Sheets like this form the 180 mm stator core of an eight-pole motor running to 2,000 rpm. They carry the flux and hold twelve coils. All sizes are from the shaft axis.

Requirements:
- Outside: shrinks into an aluminium housing with a 122 mm bore and must still grip at 130 °C.
- Inside: a rotor of 72.6 mm diameter turns without touching.
- Twelve coils, one to a tooth. Each has sixteen turns of 1.66 mm wire in two layers, lying between 39.4 and 54.5 mm along the tooth's axis. Insulation 0.3 mm thick lines each slot, and a 1 mm wedge closes it.
- The sheets are joined into one core before winding, and nothing may stand proud of the outside.
- Lots of sheets are turned by 90° to even out thickness.
- 360 in each motor, 1,080,000 a year.

More than a million sheets a year settle the process: a progressive die stamps them from M400-50A strip. At 2,000 rpm the flux alternates at 133 Hz, for which 0.5 mm sheet is thin enough.

The outside is 122.24 mm, 0.24 mm over the housing's bore. Aluminium outgrows the steel by about 0.15 mm at 130 °C, so 0.09 mm of grip is left. The 74 mm bore leaves 0.7 mm round the rotor.

Teeth are 11 mm wide with parallel sides, so a coil lies straight on them. The ring behind the slots is about 5.9 mm deep at its thinnest; it carries half a pole's flux, which peaks at 0.58 of a tooth's and would need 6.4 mm to run at the teeth's flux density. The ring therefore runs about 8% denser than the teeth: with 3 mWb a pole, some 1.5 T, which this steel carries without saturating. Slot mouths of 3.5 mm admit the wire, while the tooth tips retain the wedge.

Four round-bottomed grooves in the rim, about 1.6 mm deep, take weld seams below the surface. They sit behind teeth, where the steel is deepest, and repeat every 90°, so turned lots still line up.

CAD program (CadQuery, mm):

```python
"""Stator lamination."""

from math import cos, radians, sin, tan
import cadquery as cq

STATOR_D, STATOR_BORE, SHRINK = 122, 74, 0.24
SHEET = 0.5
PACKS, WELD_GROOVE_D, WELD_GROOVE_DEPTH = 4, 5, 1.5
SLOTS, TOOTH_W, SLOT_MOUTH, SLOT_TOP, SLOT_FLOOR, SLOT_R = 12, 11, 3.5, 38.6, 54.7, 1


def polar(r, angle):
    return r * cos(radians(angle)), r * sin(radians(angle))


def circle_of(r, count, first=0):
    return [polar(r, first + 360 * k / count) for k in range(count)]


def lean(depth, angle):
    return depth * tan(radians(angle))


WELD_GROOVES = circle_of((STATOR_D + WELD_GROOVE_D) / 2 - WELD_GROOVE_DEPTH, PACKS, 360 / SLOTS)

HALF_SLOT = 180 / SLOTS


def slot_half_width(depth, inset=0):
    """Between parallel-sided teeth, at a distance from the axis along the slot's middle."""
    return lean(depth, HALF_SLOT) - (TOOTH_W / 2 + inset) / cos(radians(HALF_SLOT))


def slot_corners():
    """One slot along +x; its mouth runs on into the bore."""
    side = [
        (STATOR_BORE / 2 - 1, SLOT_MOUTH / 2),
        (SLOT_TOP, SLOT_MOUTH / 2),
        (SLOT_TOP, slot_half_width(SLOT_TOP)),
        (SLOT_FLOOR, slot_half_width(SLOT_FLOOR)),
    ]
    return [(x, -y) for x, y in side] + side[::-1]


def slotted_ring(outside, bore):
    slot = (
        cq.Workplane("XY")
        .polyline(slot_corners())
        .close()
        .extrude(SHEET)
        .edges("|Z and >X")
        .fillet(SLOT_R)
    )
    slots = cq.Workplane("XY").polarArray(0, HALF_SLOT, 360, SLOTS).eachpoint(slot.val())
    return cq.Workplane("XY").circle(outside / 2).circle(bore / 2).extrude(SHEET).cut(slots)


weld_grooves = cq.Workplane("XY").pushPoints(WELD_GROOVES).circle(WELD_GROOVE_D / 2).extrude(SHEET)

result = slotted_ring(STATOR_D + SHRINK, STATOR_BORE).cut(weld_grooves)
```
